When a car wash gantry runs onto its end buffers it may try to tip, and this part, one on each side of the rail at every end of a foot, must hold it down with up to 2 kN. From the rail's centre and the floor, the rail's head is 50 mm wide and lies 20 to 32 mm up, on a web 20 mm wide that is stitch welded in its corners, and a sole 5 mm thick whose M12 anchors, 61 mm out, have hexagon heads up to 20 mm high; the foot's end plate has M8 threads 64 mm out, 60 and 100 mm up, and the foot may drift 6 mm sideways. It must never rub in normal running, goes on once the gantry stands on its rails, and 2,400 are needed a year in a wet bay.

Normally idle, the claw only has to reach under the rail's head and be strong when called on. A flat hook of 8 mm S235, laser cut and galvanised, is enough. Two M8 screws hold it from the front, so it can be fitted last.

- The hook's upper edge is 18 mm up, 2 mm under the head, and its lower edge 8 mm up, 3 mm over the sole.
- Its tip reaches to 16 mm from the centre, 9 mm under the head. After 6 mm of drift 3 mm are left, while the opposite claw has gained 6. That claw's tip would then just meet a web 20 mm wide, and a 4 mm weld under the head would catch it about 1 mm sooner. A shorter tip would lose its grip on the other side, so the rail's designer is asked for a web 15 mm wide, a plain square bar. It leaves the tip 2.5 mm from the web and about 1 mm from the weld. The rail's web is still 20 mm wide, and until that is changed the claw can rub on the weld at full drift.
- The shank stands 6 mm off the head's side, so it also limits that drift.
- In the drifted position 2 kN acts 13.5 mm from the shank. The 10 mm high hook then sees 27,000/(8 × 10²/6) = 203 N/mm², below the 235 of the steel.
- Outside the shank the lower edge rises from 26 to 40 mm, over the anchor heads. An M12 head, 18 mm across flats, reaches 10.4 mm from its axis at its corners, and at full drift a shank 15 mm wide would strike it by up to 1.4 mm. So the shank's outer edge runs from 41 mm at the foot to 44 mm at the top, stays 12 mm from the anchor's axis and clears the head by 1.6 mm. The shank is 12 mm wide beside the rail's head and sees 2,000 × 19.5/(8 × 12²/6) + 2,000/(8 × 12) = 224 N/mm², still below 235. Anchors with wider heads are to be tested.

CAD program (CadQuery, mm):

```python
"""Claw. About the rail: hooks under its head with 2 of play."""

import cadquery as cq

SOLE_T = 5
WEB_H = 15
CLAW_T = 8
CLEARANCE = {3: 3.4, 4: 4.5, 4.2: 4.6, 4.8: 5.3, 5: 5.5, 6: 6.6, 8: 9, 10: 11, 12: 13.5, 20: 22}
CLAW_HOLES = [(64, 60), (64, 100)]

under = SOLE_T + WEB_H - 2

# corners (x, z, radius)
corners = [(16, 8, 2), (41, 8, 4), (44, 26, 6), (84, 40, 6), (84, 116, 6), (33, 116, 6), (31, under, 2), (16, under, 2)]  # the shank clears the anchors' heads at full drift

claw = (
    cq.Workplane("XZ")
    .polyline([(x, z) for x, z, radius in corners])
    .close()
    .extrude(CLAW_T / 2, both=True)
)
for x, z, radius in corners:
    claw = claw.edges("|Y").edges(cq.selectors.NearestToPointSelector((x, 0, z))).fillet(radius)

holes = cq.Workplane("XZ").pushPoints(CLAW_HOLES).circle(CLEARANCE[8] / 2).extrude(CLAW_T, both=True)

result = claw.cut(holes)
```
